Design the insulating ring that lies between the end blocks of a transformer coil and the earthed steel ring that clamps it, one to a coil and 360 a year. Taking the coil's axis as datum, nine blocks, each 40 mm wide, reach from 152 to 300 mm radius at 0° and every 36° except 180°, a paper wrap of 300.7 mm inside radius stands 4 mm above them, and the steel ring covers radii of 170 to 298 mm with a 130 mm wide opening at 180°, where 100 mm wide conductors leave. An insulating bush of 38.8 mm outside diameter passes through both rings at 268 mm radius and 10°; four screws, one over each of the blocks at 36°, 144°, 216° and 324°, press with up to 18 kN each, and hot oil rises round the core, which fills a circle of 280 mm.

The ring must back the steel everywhere, keep it off the winding and let oil and conductors past. Its outline therefore follows the steel ring: radii of 170 and 298 mm and a 130 mm opening at the rear, which leaves 15 mm beside each edge of the conductors. The outside drops into the paper wrap with 2.7 mm to spare, and the bore leaves 30 mm round the core for oil.

Laminated pressboard, 12 mm thick, insulates and takes the pressure easily: each screw stands over a block, and if all its 18,000 N go into that one seat of 128 × 40 mm, they make 3.5 MPa. The ring is routed from board, which needs no die at 360 a year.

The 39 mm hole gives the bush 0.2 mm of play. It lies between two blocks and misses the nearer one by 7 mm, so no seat is weakened.

CAD program (build123d, mm):

```python
"""Top ring."""

from build123d import *

WINDING_H = 856
EDGE_H = 28  # edge strips, wound in at both ends of every layer
TURNS_H = WINDING_H - 2 * EDGE_H
STRIP_T = 8
MAIN_STRIP_T = 12
INNER_STRIP_T = 19.5
ARCH = 0.2  # of the next layer over the flat strips
DUCT, MAIN_DUCT = STRIP_T + ARCH, MAIN_STRIP_T + ARCH
CYLINDER_R = (148, 151)
LV_TURNS, LV_FOIL, LV_STRANDS, LV_PAPER = 12, (TURNS_H, 1.1), 2, 0.3
LV_PACK = LV_TURNS / 2 * (LV_STRANDS * LV_FOIL[1] + LV_PAPER)
LV_BORE = CYLINDER_R[1] + INNER_STRIP_T + ARCH
LV_PACKS = [(r, r + LV_PACK) for r in (LV_BORE, LV_BORE + LV_PACK + DUCT)]
LV_OUTSIDE = LV_PACKS[-1][1]
BARRIER_T = 5
BARRIER_R = (LV_OUTSIDE + MAIN_DUCT, LV_OUTSIDE + MAIN_DUCT + BARRIER_T)
HV_LAYERS = (2, 2, 1)
HV_WIRE, HV_STRANDS, HV_COVER, HV_PAPER = (11.2, 3.55), 2, 0.8, 0.5  # one strand on the other, transposed in each layer
HV_LAYER = HV_STRANDS * (HV_WIRE[1] + HV_COVER) + HV_PAPER
HV_BORE = BARRIER_R[1] + MAIN_DUCT
HV_PACKS = [[HV_BORE + k * DUCT + sum(HV_LAYERS[:k + side]) * HV_LAYER for side in (0, 1)] for k in range(len(HV_LAYERS))]
HV_OUTSIDE = HV_PACKS[-1][1]
TAPE_R = 305
RING_R = (170, 298)
TOP_RING_T = 12
RING_GAP = 130
LINE_D = 15.6  # a line or star lead: the winding's own two strands under crepe paper, drawn round
LEAD_WAY = 10
LINE_ROOT, LEAD_AT, STAR_ROOT, STAR_AT = (Vector(r, 0).rotate(Axis.Z, LEAD_WAY) for r in (HV_BORE + HV_LAYER / 2, 268, HV_OUTSIDE - LINE_D / 2, 282))
LEAD_HOLE = 39
thickness = TOP_RING_T
hole = LEAD_HOLE

with BuildPart() as p:
    with BuildSketch():
        Circle(RING_R[1])
        Circle(RING_R[0], mode=Mode.SUBTRACT)
        with Locations(LEAD_AT):
            Circle(hole / 2, mode=Mode.SUBTRACT)
        Rectangle(TAPE_R, RING_GAP, align=(Align.MAX, Align.CENTER), mode=Mode.SUBTRACT)  # lets the LV bars out
    extrude(amount=thickness)

result = p.part
```
